- Lid of a robot mower's dry room; it carries hood, antenna, console, camera and wheel fins. Datum: x forward from the rear axle, y left, z above ground, mm; ± is mirrored.
- Tub below: a sponge cord, top at z 155.1, to be pressed to 154, along (-127,±76) (48,±76) (98,±112) (262,±112) (312,±168) (384,±168) (430,±92). Its corners are rounded, in this order, by 9, 20, 20, 20, 20, 24 and 30.
- Tub screws from below, through towers with tops at z 160, 160, 182, 196, 196, 154 and 154: (-106,±92) (-56,±92) (58,±102) (118,±127) (246,±127) (335,±183) (445,±58).
- Screws up into the hood, whose bosses stand on z 218 and 177, each in an O-ring 6.5 x 1.5: (300,±62) (398,±98); fins, on z 205: (63,±161.5) (77,±161.5); console, on z 237: (66,±40.5) (135,±40.5).
- Antenna, 90 across: at (-44,0) on z 231, with a 12 mm socket in the middle underneath and three M3 screws from below on a radius of 30, the first at (-14,0). Its cap, on z 237: screws at (-4.4,±39.6) (-83.6,±39.6), and a ring of 3 mm sponge cord, 130 inside.
- Camera seat dips 24° forward; its screws are square to it, and cross it at (368.7,±18,208.1) (358.6,0,212.6).
- Leads: the console's plug at (104,0); the stop switches' grommet, for a 12 mm hole, at (153,-34); the camera's at (373.5,0), whose plugs need 10 x 18.
- The cutter rises to z 230 underneath, x 148 to 302.
- On the right the edge cutter's turret, 87 across, stands at (189,-180), with its knob up to z 193. In the nose sits the charging port, y ±44, z 116 to 146. The drive wheels, 230 across, turn about x 0, z 115, outside y ±175.
- A palm on the stop button, 100 N, must end at z 245 over (148.5,±21) (189.5,±21).
- The button's two switches, 5.8 x 12.8, stand on z 237 at (159,-14) (179,14). Its two springs, 5.8 inside, stand there at (169,±26).
- Sun, rain, hosing. 20,000 a year.

The lid must seal along one long line and carry many parts, yet come out of a simple mould. It is injection moulded in ASA, which stands sun, with 3 mm walls. Every boss, well and hole points along z, so the mould pulls straight.

An inner wall follows the cord. Its edge is 2 mm thick at z 154 and thickens upward for draft, so it presses the middle of the cord. The tub's screws bite into 8.6 mm bosses outside that wall, and their holes never enter the dry room.

The camera's screws lean 24°. Their holes stay upright and are opened to about 5.7 mm, which saves slides. The deck lies at z 237, so its underside at 234 clears the cutter by about 4 mm, and by about 2 where the skin begins to fall in front.

Four posts end the stop button's stroke. Each takes 25 N on about 12 mm², or 2 MPa. Two drained pockets beside them grip the button's switches.

CAD program (CadQuery, mm):

```python
"""Upper body."""

import math
import cadquery as cq

WALL = 3
DRAFT = 1.5  # walls, degrees
RIB_DRAFT = 0.7  # ribs, bosses and bores
PILOT, CLEAR, BOSS = 3.3, 4.6, 8.6  # 4.2 thread-forming screw: pilot, clearance hole, boss
FAR = 900
BAND_Z = 137
TAIL_EDGE_Z = 158
WING_Z = 205
TAIL_LEDGE_Z = 186
TAIL_Z = 217
DECK_Z = 237
SHOULDER_Z = 243
HOOD_PROUD = 3.2
DOME = [(138, 221, 396, 497), (157, 205, 381, 477), (184, 179, 351, 439), (205, 153, 323, 398), (224, 128, 298, 346), (248, 95, 262, 272)]
BODY_PLAN = [(40, 130), (82, 147, 8), (104, 169, 8), (124, 169, 6), (143, 201, 6), (381, 201, 40), (454, 110, 110), (469, 0, 330)]
TAIL_X = -150
TAIL_PLAN = [(TAIL_X, 86, 6), (-137, 104, 6), (60, 104)]
TAIL_TOP_PLAN = [(TAIL_X + 1, 78, 6), (-138, 90, 6), (70, 90)]
WING_PLAN = [(10, 170, 6), (86, 170, 6)]
WING_PANEL = [(100, 130), (100, 170), (131, 158), (131, 130)]  # x, z of the stepped panel ahead of each wheel
BAND_PANEL = (238, 147, 0.6)  # the raised strip under the hood: rear end, top, step
PLINTH_PLAN = [(-30, 86, 5), (74, 88, 14), (94, 58, 8), (215, 58)]
VALLEY_PLAN = [(100, 54), (340, 54)]
RIDGE_Y, RIDGE_WIDTH, RIDGE_Z = (22, 65), 15, 229
TAIL_SLOPE = ((TAIL_X, 200), (-123, 229))
SHOULDER_SLOPE = ((70, 204), (160, SHOULDER_Z))
NOSE_EDGE = [(0, 113), (98, 113), (127, BAND_Z)]  # y, z of the dark nose panel's lower edge
PORT_HALF, PORT_Z = 44, (116, 146)
ANTENNA_X = -44
DRUM_R = 71
CONSOLE_Z = 252
STOP_X = 169
STOP_TRAVEL = 2.5
FIN_SCREWS = [(63, 161.5), (77, 161.5)]
POD_AT, POD_TILT, POD_SEAT = (397, 0, 230), 24, -31.5  # middle of the pod's back, its dip, the seat below it
FOOT_HALF = 31
EDGE_AT = (189, -180)
RECESS_R = 46
SEAL_PLAN = [(-127, 76, 9), (48, 76, 20), (98, 112, 20), (262, 112, 20), (312, 168, 20), (384, 168, 24), (430, 92, 30)]  # the seal's middle line
TONGUE_Z = 154
LID_SCREWS = [(-106, 92, 160), (-56, 92, 160), (58, 102, 182), (118, 127, 196), (246, 127, 196), (335, 183, 154), (445, 58, 154)]  # x, y, top of the tower
HOOD_WELLS = [(300, 62, 218), (398, 98, 177)]  # x, y, floor of the well
GROMMET_HOLE = 12
CONSOLE_SCREWS = [(66, 40.5), (135, 40.5)]
STOP_SPRING_Y, STOP_POSTS, STOP_GROMMET_AT = 26, [(STOP_X - 20.5, 21), (STOP_X + 20.5, 21)], (153, -34)
STOP_SWITCHES = [(STOP_X - 10, -14), (STOP_X + 10, 14)]  # on a diagonal, so that one opens wherever the button is pressed
ANTENNA_D = 90
ANTENNA_SEAT_Z = 231
ANTENNA_SCREW_R = 30
CAP_SCREW_R = 56
CAP_SEAL_R = 66
FOOT_SCREWS = [(-17, 18), (-17, -18), (-28, 0)]
POD_CABLE_U = -11
POD_CABLE_WAY = (18, 10)  # passes the lead's plugs
CONSOLE_WALL = 2.5
STOP_FLANGE_Z = CONSOLE_Z - CONSOLE_WALL - 2
SWITCH_SIZE = (5.8, 12.8, 6.5)
CONSOLE_PLUG_X = 104
SPRUE_AT = (156, 39)


def tan(degrees):
    return math.tan(math.radians(degrees))


def polar(r, degrees, centre=(0, 0)):
    return (centre[0] + r * math.cos(math.radians(degrees)), centre[1] + r * math.sin(math.radians(degrees)))


def around(r, count, start=0, centre=(0, 0)):
    return [polar(r, start + 360 * k / count, centre) for k in range(count)]


def both(points):
    """Each point, and its twin across the middle plane."""
    return [(p[0], s * p[1], *p[2:]) for p in points for s in (1, -1)]


def whole(half):
    """A plan from its left half."""
    return [*half, *[(p[0], -p[1], *p[2:]) for p in reversed(half) if p[1]]]


def oblong(x0, x1, y0, y1, r=0):
    return [(x0, y0, r), (x1, y0, r), (x1, y1, r), (x0, y1, r)]


def centred(length, width, r=0, at=(0, 0)):
    return oblong(at[0] - length / 2, at[0] + length / 2, at[1] - width / 2, at[1] + width / 2, r)


def outline(points, z=0, inset=0):
    """A closed level wire through corners (x, y, radius), set in by inset."""
    if sum(a[0] * b[1] - a[1] * b[0] for a, b in zip(points, [*points[1:], points[0]])) < 0:
        points = points[::-1]
    spots, corners = [cq.Vector(p[0], p[1], z) for p in points], []
    for k, p in enumerate(spots):
        come, go = (p - spots[k - 1]).normalized(), (spots[(k + 1) % len(spots)] - p).normalized()
        turn = math.atan2(come.cross(go).z, come.dot(go))
        inward = cq.Vector(-come.y - go.y, come.x + go.x, 0).normalized()
        tip, r = p + inward * (inset / math.cos(turn / 2)), (*points[k], 0)[2]
        r = r and max(r - math.copysign(1, turn) * inset, 0.6)
        leg = r * math.tan(abs(turn) / 2)
        corners.append((tip - come * leg, tip + inward * math.copysign(r / math.cos(turn / 2) - r, turn), tip + go * leg, r))
    edges = []
    for (a, m, b, r), ahead in zip(corners, [*corners[1:], corners[0]]):
        if r:
            edges.append(cq.Edge.makeThreePointArc(a, m, b))
        edges.append(cq.Edge.makeLine(b, ahead[0]))
    return cq.Wire.assembleEdges(edges)


def stack(points, levels):
    """A solid over a plan, through levels (z, inset)."""
    return cq.Solid.makeLoft([outline(points, z, inset) for z, inset in sorted(levels)], True)


def tapered(points, z0, z1, inset=0, draft=DRAFT):
    """A plan that has its size at z0, and narrows by the draft toward z1."""
    return stack(points, [(z0, inset), (z1, inset + abs(z1 - z0) * tan(draft))])


def prism(points, z0, z1, inset=0):
    return cq.Solid.extrudeLinear(outline(points, z0, inset), [], cq.Vector(0, 0, z1 - z0))


def slab(x0, x1, y0, y1, z0, z1):
    return cq.Solid.makeBox(x1 - x0, y1 - y0, z1 - z0, cq.Vector(x0, y0, z0))


def side_prism(profile, y0=-FAR, y1=FAR, inset=0):
    """A profile (x, z) run along Y."""
    return prism(profile, -y1, -y0, inset).moved(cq.Location(cq.Plane.named("XZ")))


def end_prism(profile, x0=-FAR, x1=FAR, inset=0):
    """A profile (y, z) run along X."""
    return prism(profile, x0, x1, inset).moved(cq.Location(cq.Plane.named("YZ")))


def above(line, inset=0):
    """All that lies over a slope, given by two points (x, z)."""
    a, b = [cq.Vector(x, z, 0) for x, z in line]
    way = (b - a).normalized() * FAR
    up = cq.Vector(-way.y, way.x, 0)
    return side_prism([(p.x, p.y) for p in (a - way, a + way, a + way + up, a - way + up)], inset=-inset)


def turned(profile, at=(0, 0)):
    """A profile (r, z) revolved about an upright axis."""
    return cq.Workplane("XZ", origin=(at[0], at[1], 0)).polyline(profile).close().revolve(360, (0, 0, 0), (0, 1, 0)).val()


def peg(d, z0, z1, at=(0, 0), draft=RIB_DRAFT):
    """An upright round of diameter d at z0, which narrows toward z1; a negative draft widens it."""
    return turned([(0, z0), (d / 2, z0), (d / 2 - abs(z1 - z0) * tan(draft), z1), (0, z1)], at)


def bore(d, z0, z1, at=(0, 0)):
    return peg(d, z0, z1, at, 0)


def pilot(d, mouth, end, at=(0, 0)):
    """A cored hole, with the least draft."""
    return peg(d + 0.1, mouth, end, at, 0.55)


def group(*shapes):
    """Several shapes, to be joined or cut in one go."""
    return cq.Workplane().newObject(list(shapes))


POD = cq.Location(POD_AT, (0, 1, 0), POD_TILT)


def dome(depth):
    """The crowned surface that hood and upper body follow, depth under the hood's skin."""
    sections = []
    for z, half, corner, nose in DOME:
        z, half, corner, nose = z - 0.9 * depth, half - 0.48 * depth, corner - 0.3 * depth, nose - 0.48 * depth
        cheek = cq.Vector(corner + 0.84 * (nose - corner), 0.59 * half, z)
        tip = cq.Vector(corner, half, z)
        back = tip - cq.Vector(18, 0, 0)
        start = tip + (cheek - tip).normalized() * 18
        left = [
            [cq.Vector(20, half, z), back],
            [back, tip, start],
            [start, cheek, cq.Vector(nose, 0.5 * half, z), cq.Vector(nose, 0, z)],
        ]
        right = [[cq.Vector(p.x, -p.y, z) for p in reversed(poles)] for poles in reversed(left)]
        sections.append(cq.Wire.assembleEdges([cq.Edge.makeBezier(poles) for poles in (*left, *right, [right[-1][-1], left[0][0]])]))
    valley = tapered(whole(VALLEY_PLAN), DECK_Z + HOOD_PROUD - depth, 260, HOOD_PROUD - depth, -20)
    return cq.Workplane(obj=cq.Solid.makeLoft(sections)).cut(valley)


def band(plan, inset, z0):
    """The upright wall under the dome."""
    return tapered(whole(plan), z0, 260, inset - (BAND_Z - z0) * tan(DRAFT))


def pod_plan(grow, z):
    """What the camera pod covers, seen from above."""
    return outline(whole([(345, FOOT_HALF, 5), (381, FOOT_HALF, 4), (381, 44, 4), (437, 47, 4)]), z, -grow)


def body_form(inset):
    """The upper body: vault with shoulders and valley, wings, tail with four ridges, plinth and antenna drum."""
    low = 100 - inset
    seat = slab(-FAR, FAR, -FAR, FAR, POD_SEAT - inset, FAR).moved(POD)
    pod = cq.Solid.makeLoft([pod_plan(inset, 150), pod_plan(inset + 2, 250)], True)
    vault = (
        cq.Workplane(obj=band(BODY_PLAN, inset, low))
        .intersect(dome(HOOD_PROUD + inset).union(prism(oblong(30, 520, -240, 240), low - 1, 142 - inset)))
        .cut(group(slab(0, FAR, -FAR, FAR, SHOULDER_Z - inset, FAR), above(SHOULDER_SLOPE, inset)))
        .cut(group(peg(2 * (RECESS_R + inset), 90, 260, EDGE_AT, -RIB_DRAFT)))
        .cut(group(pod.intersect(seat)))
        .cut(group(*[peg(11 + 2 * inset, z - inset, 260, (x, y), -DRAFT) for x, y, z in both(HOOD_WELLS)]))
    )
    ridges = [
        tapered(oblong(TAIL_X + 4, -20, y - RIDGE_WIDTH / 2, y + RIDGE_WIDTH / 2), TAIL_Z - 5, RIDGE_Z - inset, inset, 4)
        for y in (*RIDGE_Y, *(-y for y in RIDGE_Y))
    ]
    tail = (
        cq.Workplane(obj=tapered(whole(TAIL_PLAN), low, TAIL_LEDGE_Z - inset, inset - 1.5))
        .union(tapered(whole(TAIL_TOP_PLAN), TAIL_LEDGE_Z - 10, TAIL_Z - inset, inset, 3))
        .union(group(*ridges))
        .cut(above(TAIL_SLOPE, inset))
    )
    plinth = (
        cq.Workplane(obj=tapered(whole(PLINTH_PLAN), 170, DECK_Z - inset, inset - 5.5, 3))
        .cut(above(((-29, TAIL_Z), (-12, DECK_Z)), inset))
    )
    wings = tapered(whole(WING_PLAN), low, WING_Z - inset, inset - 2, 1)
    return (
        vault.union(group(tail.val(), plinth.val(), wings))
        .union(group(peg(2 * (DRUM_R - inset), 200, DECK_Z - inset, (ANTENNA_X, 0), DRAFT)))
        .cut(group(peg(ANTENNA_D + 3 + 2 * inset, ANTENNA_SEAT_Z - inset, 260, (ANTENNA_X, 0), -3)))
    )


def body_trim():
    """All that lies under the upper body's lower edge."""
    edge = [(-200, 181), (-130, TAIL_EDGE_Z), (70, TAIL_EDGE_Z), (86, BAND_Z), (FAR, BAND_Z), (FAR, 60), (-200, 60)]
    panel = NOSE_EDGE[1:]
    nose = [*panel, (panel[-1][0], 150), (-panel[-1][0], 150), *[(-y, z) for y, z in reversed(panel)]]
    port = [(-PORT_HALF - 2.8, 100), (PORT_HALF + 2.8, 100), (PORT_HALF + 0.4, PORT_Z[1] + 0.4), (-PORT_HALF - 0.4, PORT_Z[1] + 0.4)]
    return cq.Workplane(obj=side_prism(edge, -300, 300)).cut(end_prism(nose, 425, FAR)).union(end_prism(port, 420, FAR))


def body_outside():
    """The upper body's skin with what stands on it."""
    outside = (
        body_form(0)
        .union(group(*[peg(4.4, DECK_Z - 1, STOP_FLANGE_Z - STOP_TRAVEL, at, 1.5) for at in both(STOP_POSTS)]))  # the stop button's lower stop
        .union(group(*[peg(4.8, DECK_Z - 1, SHOULDER_Z, at, 3) for at in both([(STOP_X, STOP_SPRING_Y)])]))  # inside its springs
    )
    for x, y in STOP_SWITCHES:  # a drained pocket that grips each switch
        plan = centred(*SWITCH_SIZE[:2], at=(x, y))
        pocket = prism(plan, DECK_Z - 2, SHOULDER_Z, 0.02)
        drain = prism(centred(20, 2, at=(x, y)), DECK_Z - 2, SHOULDER_Z)
        outside = outside.union(group(tapered(plan, DECK_Z - 1, DECK_Z + WALL, -1.7).cut(pocket, drain)))
    lip = [(CAP_SEAL_R - 3.2, DECK_Z - 1), (CAP_SEAL_R - 1.3, DECK_Z - 1), (CAP_SEAL_R - 1.4, DECK_Z + 1.5), (CAP_SEAL_R - 3.1, DECK_Z + 1.5)]
    panel = side_prism(WING_PANEL, -190, 190).intersect(band(BODY_PLAN, -0.8, 100))
    rear, top, step = BAND_PANEL
    strip = band(BODY_PLAN, -step, 100).intersect(tapered(oblong(rear, FAR, -FAR, FAR), 100, top))
    return (
        outside.union(group(turned(lip, (ANTENNA_X, 0))))
        .union(group(peg(5.4, DECK_Z - 1, SHOULDER_Z, SPRUE_AT, 1.5)))  # stub of the sprue, under the console
        .union(group(panel.cut(slab(0, FAR, -150, 150, 0, FAR))))
        .union(group(strip))
    )


def seat_point(u, y):
    """The middle of the wall under the camera's seat."""
    return (POD * cq.Location((u, y, POD_SEAT - WALL / 2))).toTuple()[0]


def body_room():
    """All that the upper body leaves free underneath: its room and holes, less the inner wall and the bosses."""
    inner_wall = tapered(whole(SEAL_PLAN), TONGUE_Z, 250, -1, -0.55).cut(tapered(whole(SEAL_PLAN), TONGUE_Z - 1, 251, 1, 0.55))
    bosses = [peg(BOSS, z, 240, (x, y), -RIB_DRAFT).cut(pilot(PILOT, z - 1, z + 40, (x, y))) for x, y, z in both(LID_SCREWS)]
    holes = both(HOOD_WELLS) + [(x, y, WING_Z) for x, y in both(FIN_SCREWS)]
    holes += [(x, y, DECK_Z) for x, y in both(CONSOLE_SCREWS) + around(CAP_SCREW_R, 4, 45, (ANTENNA_X, 0))]
    lead_ways = [
        bore(16, ANTENNA_SEAT_Z - 4, ANTENNA_SEAT_Z + 1, (ANTENNA_X, 0)),
        prism(oblong(CONSOLE_PLUG_X - 6, CONSOLE_PLUG_X + 6, -14, 14, 2), DECK_Z - 4, DECK_Z + 1),
        bore(GROMMET_HOLE, DECK_Z - 4, DECK_Z + 1, STOP_GROMMET_AT),
    ]
    feet = [seat_point(u, y) for u, y in FOOT_SCREWS]
    way_x, _, way_z = seat_point(POD_CABLE_U, 0)
    return (
        body_form(WALL)
        .union(body_trim())
        .cut(group(inner_wall))  # inner wall, on the seal
        .cut(group(*bosses))
        .union(group(*[bore(CLEAR, z - WALL - 1, z + 1, (x, y)) for x, y, z in holes]))
        .union(group(*[bore(3.4, ANTENNA_SEAT_Z - 4, ANTENNA_SEAT_Z + 1, at) for at in around(ANTENNA_SCREW_R, 3, 0, (ANTENNA_X, 0))]))
        .union(group(*lead_ways))  # ways for the leads
        .union(group(*[peg(6.3, z - 6, z + 6, (x, y), 3) for x, y, z in feet]))
        .union(tapered(centred(*POD_CABLE_WAY[::-1], 3, (way_x, 0)), way_z - 6, way_z + 6, -0.35, 3))
    )


result = body_outside().cut(body_room())
```
